- Datum: the point where a robot's elbow axis (y) crosses its forearm axis (z). This housing joins the two joints.
- Elbow drive: enters a mouth at y = -103. Its 142 mm flange seats 32 mm deep, with a 116 mm spigot and twelve M5 screws on a 132 mm circle that reach 43 mm below the mouth. A 4 mm dowel lies on the same circle, 15° from +x toward +z. Its body, up to 99 mm across, ends at y = -8.
- Forearm joint: its hub faces up at z = -73, with a 32 mm pilot and eight M4 threads on a 41 mm circle. It is 90 mm across, its screw heads 106 mm. From +x toward +y, the first thread lies at 20° and a 4 mm dowel on the same circle at 42.5°. Its sensor's lead comes up through the web at 200°, 34 mm from the axis, and an earth wire takes an M3 screw at 20°, 33.5 mm from the axis. The forearm itself, which turns, ends at z = -116.
- A cap 204 mm across closes the housing, square to the line midway between +y and +z, 23 mm from the datum. It has six M4 screws on a 188 mm circle, in three pairs 120° apart. The two screws of a pair lie 52° apart, and the middle of one pair points toward +y and -z. A wiring strip under it takes two M3 screws 164 mm apart, on a line 14 mm from the cap's middle toward +y and -z.
- Blue plastic rings, 3 mm thick, are glued round the two barrels' ends: 170 mm across and 13 mm wide at the elbow drive, 128 mm and 11 mm at the forearm.
- Loads: 160 N m bending, 60 N m twist.
- 800 a year; painted surfaces may touch people.

Two drives at right angles and a large opening between them suggest a ball with two barrels. The ball has a 103 mm radius and a 6 mm wall, and is cut off at the cap's plane. Fillets of 20 and 14 mm lead into the barrels on the outside. The machined edge round the cap's seat stands 0.7 mm outside the cap, where people may touch it. Machining would leave it sharp, so it is rounded to 0.5 mm before the housing is painted.

The inside is wider than its mouths, so I sand cast it in A356 on one core. The core is held through the mouths and the cap's opening. The drive's mouth, the web and the cap's seat are then machined.

The drive seats on a 12 mm ledge, which gives its M5 screws 11 mm of thread. The forearm hangs on a 12 mm web with a machined pilot bore. The cap's opening is 176 mm wide, so a hand and a key reach the web's screws. The forearm must be screwed on before the elbow drive goes in, because the drive then hangs over the rear screws. Two ears stand into it for the wiring strip.

The part in build123d (millimetres):

```python
"""Elbow housing."""

from dataclasses import dataclass, replace
from functools import cache
from math import cos, radians, sin
from build123d import *

PITCH = {2.5: 0.45, 3: 0.5, 4: 0.7, 5: 0.8, 6: 1, 12: 1.75}
CLEAR = {2.5: 2.9, 3: 3.4, 4: 4.5, 5: 5.5, 6: 6.6, 12: 14}
HEAD_D = {2.5: 4.5, 3: 5.5, 4: 7, 5: 8.5, 6: 10, 12: 18}
DOWEL = 4
DOWEL_GRIP, DOWEL_PLAY = 0.02, 0.03  # a dowel's holes are reamed under size in one piece and over size in the other
LEAD_IN = 0.5
WALL = 6
STOCK = 2  # cored openings are smaller than the machined ones by this
CAP_LEDGE = 8  # thickness of the ledge that takes a cap's screws
SEAM_PLATE, SEAM_GAP = 2, 1
MARK_WIDTH, MARK_DEPTH = 1.5, 3  # the zero marks on the two sides of each seam
RING_WALL = 3
RIM_ROUND = 0.5  # on the machined edge outside the cap, where people may touch it
ELBOW_BOWL, ELBOW_BOWL_SINK, ELBOW_BARREL, ELBOW_MOUTH = 103, 8, 84, 103
ROLL_BARREL, ROLL_MOUTH, ROLL_SPIN = 63, 118, 20
TOP_BARREL = (75, 64, 211)
FORE_BARREL = (58, 53, 33)
RECESSES, RECESS_SPREAD = 3, 52  # each cap has three recesses, with two screws so many degrees apart in each
BEARING_W, BEARING_SECTION, SPRING_H = 7, 6, 1
SEAL_W, CAM_HUB = 4, 2.5  # both lip seals run on the wave generator's hub, which has this wall
LIP = 1.5
SNAP_RING = (2.3, 1.5)
HOUSING_WALL = 7
MOTOR_PLATE = 10
HUB_RISE = 6
SPIGOT_H = 1.5
HEAD_ROOM = 0.5  # round and over a sunk screw's head
CODE_RING = 5
CODE_HEIGHT = 4.5
CODE_LIFT = 1
READER = (8.5, 26, 4.5)
BRIDGE_ASIDE = 14
BRIDGE_EAR = 7
WINDOW_LAND = 0.5


@dataclass(frozen=True)
class Motor:
    """A frame of frameless motor, with the plate, bearings, brake and encoder that go with it. z = 0 is the back of the motor housing."""

    size: int
    d: float
    gap_d: float
    rotor_bore: float
    coil: float
    journal: float  # rotor shaft
    bore: float
    collar: float
    brake_r: float
    brake_h: float
    brake: int  # its size
    discs: int = 1

    z_bearing = property(lambda m: 0.5 - LIP - BEARING_W)
    z_brake = property(lambda m: -MOTOR_PLATE - m.brake_h)
    z_end = property(lambda m: m.z_brake - CODE_LIFT - CODE_HEIGHT)
    body_r = property(lambda m: m.d / 2 + HOUSING_WALL)
    post_r = property(lambda m: (m.d + HOUSING_WALL) / 2)
    seat_r = property(lambda m: m.journal / 2 + BEARING_SECTION)
    hub_r = property(lambda m: m.journal / 2 + CAM_HUB)
    reader_r = property(lambda m: m.journal / 2 + CODE_RING + LEAD_IN + READER[0] / 2)


@dataclass(frozen=True)
class Gear:
    """A hat-type strain wave gear with its crossed roller bearing, and the motor on its shaft. z = 0 is the back of the flexspline's brim.

    The brim and the bearing's outer ring stand still; the circular spline, on the inner ring, is the output.
    """

    size: int
    ratio: int
    screw: int  # thread and number of the screws in brim, circular spline and flange
    screws: int
    spline_screw: int  # its length
    pitch_d: float
    spline_d: float
    spline_pcd: float
    spline_h: float
    brim: float
    ring_d: float  # crossed roller bearing
    ring_pcd: float
    race_d: float
    ring_h: float
    cover_h: float
    motor: Motor
    stack: float
    z_stack: float  # the front of the stator's stack
    recess: float = 0  # in the back of the wave generator, for the motor housing's nose

    z_ring = property(lambda g: g.brim + g.ring_h - 1)
    z_spline = property(lambda g: g.brim + g.ring_h)
    z_cover = property(lambda g: g.z_spline + g.spline_h)
    z_sensor = property(lambda g: g.z_cover + g.cover_h)
    z_heads = property(lambda g: g.z_sensor - g.screw - HEAD_ROOM)
    z_seal = property(lambda g: g.z_sensor - 3 - SEAL_W)
    z_hub = property(lambda g: g.z_seal + SEAL_W + LEAD_IN)
    z_nose = property(lambda g: g.z_spline + g.recess - 2)
    z_spring = property(lambda g: g.z_nose - SEAL_W - SNAP_RING[1] - SPRING_H)
    z_bearing = property(lambda g: g.z_spring - BEARING_W)
    z_back = property(lambda g: g.z_stack - g.stack - g.motor.coil - 1.5)
    brim_r = property(lambda g: g.race_d / 2 - 2)
    hump_r = property(lambda g: g.pitch_d / 2 - 2)  # of the motor housing, inside the flexspline
    brim_groove = property(lambda g: g.brim_r + 2)
    spline_groove = property(lambda g: g.pitch_d / 2 + 2)


@dataclass(frozen=True)
class Sensor:
    """A spoked torque sensor, with its guard tube and the cable bracket over it. z = 0 is the back of its rim.

    Its upright blades carry tilt and thrust, and give under torque; its thin flat webs shear under torque, and give under tilt.
    """

    size: int
    d: float
    pcd: float
    screw: int
    screws: int
    rim_screw: int  # its length
    rim_h: float
    blade: tuple  # thickness, and radius at its roots
    web: tuple  # thickness, width at its waist, and radius of its flanks
    hub_d: float
    hub_pcd: float
    hub_screw: int
    hub_screws: int
    pilot_d: float
    tube: tuple  # diameter and length
    post_r: float
    bundle: float  # of the harness that passes

    z_out = property(lambda s: s.rim_h + HUB_RISE)
    rim_r = property(lambda s: s.pcd / 2 - 2 * s.screw)
    window_r = property(lambda s: (s.hub_d / 2 + s.rim_r) / 2)
    window_w = property(lambda s: s.rim_r - s.hub_d / 2 - 2 * WINDOW_LAND)
    z_relief = SPIGOT_H + 0.5  # the back of hub and spokes
    web_faces = property(lambda s: [(s.z_relief + s.rim_h + way * s.web[0]) / 2 for way in (-1, 1)])
    plug_r = property(lambda s: s.hub_d / 2 + 8)
    tube_bore = property(lambda s: s.tube[0] - 2)


@dataclass(frozen=True)
class Drive:
    """A gear and a sensor, as they lie in a casting. z = 0 is the casting's mouth."""

    name: str
    gear: Gear
    sensor: Sensor
    sink: float  # of the flexspline's brim
    flange_d: float  # motor housing
    flange_pcd: float
    flange_h: float  # depth of its seat
    spigot_d: float
    flange_screw: int  # lengths
    hub_screw: int
    web: float  # of the link that is screwed to the sensor's hub
    link_r: float  # and of that link's rim
    seam_d: float  # blue ring
    seam_w: float
    ring_screw: int = 0  # none where the bearing is sunk flush with the mouth, and the flange screws pass through it

    sunk = property(lambda d: d.sink == d.gear.z_ring)
    z_back = property(lambda d: d.gear.z_back - d.sink)
    z_sensor = property(lambda d: d.gear.z_sensor - d.sink)
    z_out = property(lambda d: d.z_sensor + d.sensor.z_out)
    z_ledge = property(lambda d: SEAM_PLATE - d.flange_screw - 1)  # the back of the casting's ledge
    relief_d = property(lambda d: d.flange_pcd + HEAD_D[d.gear.screw] + 3)
    relief_h = property(lambda d: SEAM_PLATE + d.gear.screw + 2)


MOTOR_32 = Motor(size=32, d=85, gap_d=63, rotor_bore=51, coil=5.5, journal=40, bore=34, collar=55, brake_r=38, brake_h=13, brake=32)
MOTOR_20 = Motor(size=20, d=60, gap_d=43, rotor_bore=33, coil=4.5, journal=30, bore=25, collar=37, brake_r=29.5, brake_h=11, brake=20)
GEAR_32 = Gear(size=32, ratio=120, screw=5, screws=12, spline_screw=25, pitch_d=82, spline_d=110, spline_pcd=100, spline_h=14, brim=3,
               ring_d=142, ring_pcd=132, race_d=118, ring_h=22, cover_h=10, motor=MOTOR_32, stack=23, z_stack=-9.5)
GEAR_20 = Gear(size=20, ratio=100, screw=3, screws=8, spline_screw=16, pitch_d=51, spline_d=70, spline_pcd=63, spline_h=8, brim=3,
               ring_d=90, ring_pcd=84, race_d=76, ring_h=17, cover_h=7, motor=MOTOR_20, stack=18, z_stack=-8.5)
SENSOR_25 = Sensor(size=25, d=110, pcd=102, screw=4, screws=12, rim_screw=16, rim_h=9, blade=(2, 2.5), web=(0.8, 6, 5), hub_d=62, hub_pcd=50, hub_screw=5, hub_screws=10,
                   pilot_d=38, tube=(30, 134), post_r=38.5, bundle=14)
SENSOR_20 = Sensor(size=20, d=90, pcd=84, screw=3, screws=8, rim_screw=16, rim_h=8, blade=(1.3, 2), web=(0.5, 5, 4), hub_d=52, hub_pcd=41, hub_screw=4, hub_screws=8,
                   pilot_d=32, tube=(23, 110), post_r=MOTOR_20.post_r, bundle=12.5)
MEDIUM = Drive("32 elbow", GEAR_32, SENSOR_25, sink=GEAR_32.z_ring, flange_d=GEAR_32.ring_d, flange_pcd=GEAR_32.ring_pcd, flange_h=32, spigot_d=116,
               flange_screw=45, hub_screw=20, web=10, link_r=TOP_BARREL[0], seam_d=170, seam_w=13)
SMALL = Drive("20", GEAR_20, SENSOR_20, sink=4, flange_d=110, flange_pcd=100, flange_h=9, spigot_d=90,
              flange_screw=20, hub_screw=16, web=8, link_r=FORE_BARREL[0], seam_d=128, seam_w=11, ring_screw=25)
ROLL = replace(SMALL, web=12, hub_screw=20)  # the elbow's web carries the whole forearm
PLUG_WINDOW = (24, 10)  # in each web, over the sensor board's socket


def facing(y, z, lean, out=0, spin=0):
    """A plane through (0, y, z) whose normal leans from +z toward +y, moved out along it and spun about it."""
    normal = Vector(0, sin(radians(lean)), cos(radians(lean)))
    return Plane(Vector(0, y, z) + normal * out, Vector(1, 0, 0).rotate(Axis((0, 0, 0), normal), spin), normal)


DOWN = facing(0, 0, 180, spin=180)
SIDE = facing(0, 0, -90)
U_DRIVE = SIDE.offset(ELBOW_MOUTH)  # in the elbow
R_OUTPUT = facing(0, -ROLL_MOUTH, 0, spin=ROLL_SPIN)


@dataclass(frozen=True, eq=False)
class Cap:
    """A cap: its seat on the link, its rim radius and height, and its screws."""

    seat: Plane
    r: float
    height: float
    screw: int
    first: float  # angle of the first recess
    ties: float = 0  # half the distance between the ties, where a harness bridge lies under it

    screw_r = property(lambda c: c.r - 1.5 * c.screw - 2)
    opening = property(lambda c: c.screw_r - 1.5 * c.screw)
    pocket = property(lambda c: HEAD_D[c.screw] + 3)
    ears = property(lambda c: [(way * (c.opening - BRIDGE_EAR + 1), BRIDGE_ASIDE) for way in (1, -1) if c.ties])


ELBOW_CAP = Cap(facing(0, 0, 45, 23), 102, 60, 4, 90, 50)


def turned(points, at=Plane.XY):
    """The outline (radius, height[, corner radius]) revolved about the normal of at."""
    with BuildPart() as body:
        with BuildSketch(Plane(at.origin, at.y_dir, at.x_dir)) as half:
            with BuildLine():
                Polyline(*(p[:2] for p in points), close=True)
            make_face()
            for r, z, corner in (p for p in points if len(p) == 3):
                fillet(half.vertices().sort_by_distance((r, z))[0], corner)
        revolve(axis=Axis(at.origin, at.z_dir))
    return body.part


def sleeve(inner, outer, z0, z1, at=Plane.XY):
    return turned([(inner, z0), (outer, z0), (outer, z1), (inner, z1)], at)


def ball(r, at):
    with BuildPart() as body:
        with Locations(at.location):
            Sphere(r, rotation=(0, 0, 90))
    return body.part


def blended(first, second, radius):
    """Two bodies joined, with a fillet along the line where they meet."""
    with BuildPart() as body:
        add([first, second])
        fillet([e for e in body.edges() if all(b.shell().distance_to(e @ t) < 0.001 for b in (first, second) for t in (0.3, 0.6))], radius)
    return body.part


def trimmed(whole, *planes):
    with BuildPart() as body:
        add(whole)
        for plane in planes:
            split(bisect_by=plane, keep=Keep.BOTTOM)
    return body.part


def circle(r, count, first=0):
    return [(r * cos(radians(first + 360 * k / count)), r * sin(radians(first + 360 * k / count))) for k in range(count)]


def drill(spots, d, z0, z1, at=Plane.XY):
    """Holes from height z0 to z1 in the piece that is being built."""
    with Locations(*(at.location * Pos(x, y, (z0 + z1) / 2) for x, y in spots)):
        Cylinder(d / 2, abs(z1 - z0), mode=Mode.SUBTRACT)


def tap_blind(spots, d, z0, z1, at=Plane.XY):
    """A thread from z0 to z1, with its core hole three pitches deeper."""
    drill(spots, d, z0, z1, at)
    drill(spots, d - PITCH[d], z1, z1 + (3 if z1 > z0 else -3) * PITCH[d], at)


def lead_in(body, *rims, at=Plane.XY):
    """Chamfers the circular edges (radius, height)."""
    rounds = body.edges().filter_by(GeomType.CIRCLE)
    chamfer([e for e in rounds for r, z in rims if abs(e.radius - r) < 0.1 and (e.arc_center - at.offset(z).origin).length < 0.01], LEAD_IN)


CENTRE = [(0, 0)]


def post_holes(frame):
    """For the standoffs of a cable bracket, and for an earth screw between them."""
    return {"posts": circle(frame.post_r, 1, 45) + circle(frame.post_r, 1, -45), "earth": circle(frame.post_r, 1)}


def sensor_holes(s):
    return {**post_holes(s), "rim": circle(s.pcd / 2, s.screws), "hub": circle(s.hub_pcd / 2, s.hub_screws),
            "hub dowel": circle(s.hub_pcd / 2, 1, 180 / s.hub_screws), "board": circle(s.rim_r + 4, 4, 540 / s.screws)}


def flange_holes(d):
    return {"flange": circle(d.flange_pcd / 2, d.gear.screws), "flange dowel": circle(d.flange_pcd / 2, 1, 180 / d.gear.screws)}


def mouth_room(d, at, r, depth):
    """The cored room behind the mouth that takes a drive."""
    return turned([(0, 0), (d.flange_d / 2 + 1 - STOCK, 0), (d.flange_d / 2 + 1 - STOCK, STOCK - d.flange_h), (d.spigot_d / 2 - STOCK, STOCK - d.flange_h),
                   (d.spigot_d / 2 - STOCK, d.z_ledge), (r, d.z_ledge, 3), (r, -depth), (0, -depth)], at)


def drive_seat(body, d, at):
    """Counterbore, pilot bore, threads and dowel hole for a motor housing."""
    drill(CENTRE, d.flange_d + 2, 0, -d.flange_h, at)
    drill(CENTRE, d.spigot_d, 0, d.z_ledge - 0.5, at)
    lead_in(body, (d.spigot_d / 2, -d.flange_h), at=at)
    tap_blind(flange_holes(d)["flange"], d.gear.screw, 0, d.z_ledge - STOCK, at)
    drill(flange_holes(d)["flange dowel"], DOWEL - DOWEL_GRIP, 0, d.z_ledge - 1, at)


def ring_seat(d, at):
    """The step for a blue ring, behind the plane at."""
    add(sleeve(d.seam_d / 2 - RING_WALL, d.seam_d / 2, -d.seam_w, 0, at), mode=Mode.SUBTRACT)


def output_room(d, at, before, behind):
    """The cored rooms before and behind the web that is screwed to a sensor; the lists give their walls."""
    near, far, hole = d.z_out, d.z_out + d.web, d.sensor.pilot_d / 2 - STOCK
    return turned([(0, SEAM_PLATE + SEAM_GAP), *before, (before[-1][0], near + 1.5, 2), (d.sensor.hub_d / 2 + 3, near + 1.5), (d.sensor.hub_d / 2 - 0.5, near - STOCK), (hole, near - STOCK),
                   (hole, far + STOCK), (behind[0][0], far + STOCK, 3), *behind], at)


def zero_mark(r0, r1, z0, z1, at=Plane.XY):
    with BuildPart() as notch:
        with Locations(at.location * Pos((r0 + r1) / 2, 0, (z0 + z1) / 2)):
            Box(r1 - r0, MARK_WIDTH, z1 - z0)
    return notch.part


def output_seat(body, d, at, posts=True, earth=3):
    """Both faces of the web, with pilot bore, screw and dowel holes, the window for the sensor's lead and the threads of cable bracket and earth screw; and the rim's zero mark."""
    s, near, far, holes = d.sensor, d.z_out, d.z_out + d.web, sensor_holes(d.sensor)
    drill(CENTRE, s.hub_d + 8, near - STOCK - 1, near, at)
    drill(CENTRE, 2 * s.post_r + 9, far, far + STOCK + 1, at)
    drill(CENTRE, s.pilot_d, near, far, at)
    lead_in(body, (s.pilot_d / 2, near), at=at)
    drill(holes["hub"], CLEAR[s.hub_screw], near, far, at)
    drill(holes["hub dowel"], DOWEL + DOWEL_PLAY, near, far, at)
    drill(holes["earth"], earth, near, far, at)
    if posts:
        drill(holes["posts"], 3, near, far, at)
    with BuildSketch(at.offset(near - 1)) as window:
        with Locations((-s.plug_r, 0)):
            SlotOverall(*PLUG_WINDOW, rotation=90)
    extrude(window.sketch, d.web + STOCK + 2, mode=Mode.SUBTRACT)
    add(zero_mark(d.flange_pcd / 2, d.seam_d / 2 + 1, 0, SEAM_PLATE + SEAM_GAP + MARK_DEPTH, at), mode=Mode.SUBTRACT)


def cap_neck(cap):
    return sleeve(0, cap.opening, -CAP_LEDGE - 1, 0, cap.seat)


def cap_ears(cap, stock=0):
    """Two ears stand into a big opening, and carry its harness bridge."""
    with BuildPart() as body:
        with BuildSketch(cap.seat.offset(-CAP_LEDGE)):
            for x, y in cap.ears:
                SlotCenterPoint((1.2 * x, y), (x, y), 2 * BRIDGE_EAR)
            Circle(cap.opening + 1, mode=Mode.INTERSECT)
        extrude(amount=CAP_LEDGE + stock)
    return body.part


def cap_screws(cap):
    return [spot for way in (1, -1) for spot in circle(cap.screw_r, RECESSES, cap.first + way * RECESS_SPREAD / 2)]


def cap_threads(cap):
    drill(cap_screws(cap), cap.screw, 0, -CAP_LEDGE - 1, cap.seat)
    if cap.ties:
        drill(cap.ears, 3, 0, -CAP_LEDGE - 1, cap.seat)


def cap_rim(cap, r):
    """Rounds the edge of radius r round a cap's seat. The cutter's flanks lean clear of the seat and the skin."""
    add(turned([(r, 0, RIM_ROUND), (r - 1, 0.05), (r - 1, 1), (r + 2, 1), (r + 2, -1), (r + 0.15, -1)], cap.seat), mode=Mode.SUBTRACT)


ROLL_RIM = Plane(R_OUTPUT.offset(SEAM_PLATE + SEAM_GAP).origin, R_OUTPUT.x_dir, DOWN.z_dir)


@cache
def elbow_skin():
    bowl = blended(ball(ELBOW_BOWL, ELBOW_CAP.seat.offset(-ELBOW_BOWL_SINK)), sleeve(0, ELBOW_BARREL, 0, ELBOW_MOUTH + 30, SIDE), 20)
    return trimmed(blended(bowl, sleeve(0, ROLL_BARREL, 0, ROLL_MOUTH + 20, DOWN), 14), ELBOW_CAP.seat, U_DRIVE, ROLL_RIM)


@cache
def elbow_room():
    with BuildPart() as body:
        add(trimmed(ball(ELBOW_BOWL - WALL, ELBOW_CAP.seat.offset(-ELBOW_BOWL_SINK)), U_DRIVE.offset(MEDIUM.z_ledge)))
        add(mouth_room(MEDIUM, U_DRIVE, ELBOW_BARREL - WALL - 1, ELBOW_MOUTH))
        split(bisect_by=ELBOW_CAP.seat.offset(-CAP_LEDGE), keep=Keep.BOTTOM)
        add(trimmed(sleeve(0, ELBOW_BARREL + 9, ROLL.z_out - 30, ROLL.z_out + ROLL.web + STOCK, R_OUTPUT), U_DRIVE.offset(MEDIUM.z_ledge)), mode=Mode.SUBTRACT)
        add(output_room(ROLL, R_OUTPUT, [(56, 3), (56, 20)], [(45, 65), (0, 65)]))
        add(cap_neck(ELBOW_CAP))
    return body.part


with BuildPart() as body:
    add(elbow_skin())
    add(elbow_room(), mode=Mode.SUBTRACT)
    add(cap_ears(ELBOW_CAP))
    drive_seat(body, MEDIUM, U_DRIVE)
    ring_seat(MEDIUM, U_DRIVE)
    output_seat(body, ROLL, R_OUTPUT, posts=False)
    ring_seat(ROLL, ROLL_RIM)
    cap_threads(ELBOW_CAP)
    cap_rim(ELBOW_CAP, (ELBOW_BOWL ** 2 - ELBOW_BOWL_SINK ** 2) ** 0.5)

result = body.part
```
